A coil spring round a 16 mm guide rod presses a robot's wheel to the floor. A nut on the rod's threaded top sets its preload, and this part passes the force from nut to spring.

Heights are from the shoulder where the rod steps down to its M12 thread, upward.

- Spring: 35 mm outside, 2.8 mm wire; its upper end is at 5.25 mm and must be adjustable down to 0, where the shoulder ends the adjustment.
- Nut: M12, 18 mm across flats, 14.4 mm high, turned by spanner.
- A fixed plate lies at 22.7 mm.
- Neighbours leave 52 mm diameter round the rod.
- The spring must stay centred, clear of the rod.
- Greatest force: 86 N.
- 2,400 a year, indoors.

Height is the tight limit. With the nut at its top setting, 22.7 − 5.25 − 14.4 leaves 3.05 mm between nut and spring, so the flange is 3 mm thick. At 38 mm across it covers the whole 35 mm spring.

A 29 mm spigot, 4 mm long, enters the spring's 29.4 mm bore and centres it; a 0.6 mm chamfer leads it in. A plain spigot with a 12.5 mm bore would land on the 16 mm rod after only 1.25 mm of adjustment. I therefore sink a 25 mm pocket to the spigot's full depth. Its floor is level with the spring's end and meets the shoulder exactly when the 5.25 mm are used up. The spigot keeps a 2 mm wall.

At 86 N strength hardly matters. 6061 bar turns quickly, and spigot, pocket and bore all come from one chucking before parting off, so they run true to each other.

CAD program (CadQuery, mm):

```python
"""Spring seat. Centres the spring under the preload nut; screwed right down, its pocket sits on the rod's shoulder.

Drawn upside down: z = 0 is the face under the nut, and the spigot, which points down into the spring in use, points up.
"""

import cadquery as cq

SEAT_D, SEAT_T, SEAT_BORE, SEAT_SPIGOT_D, SEAT_SPIGOT_L, SEAT_POCKET_D = 38, 3, 12.5, 29, 4, 25
LEAD_IN = 0.6

result = (
    cq.Workplane("XY")
    .circle(SEAT_D / 2)
    .extrude(SEAT_T)
    .faces(">Z")
    .workplane()
    .circle(SEAT_SPIGOT_D / 2)
    .extrude(SEAT_SPIGOT_L)
    .faces(">Z")
    .edges()
    .chamfer(LEAD_IN)
    .faces(">Z")
    .workplane()
    .cboreHole(SEAT_BORE, SEAT_POCKET_D, SEAT_SPIGOT_L)
)
```
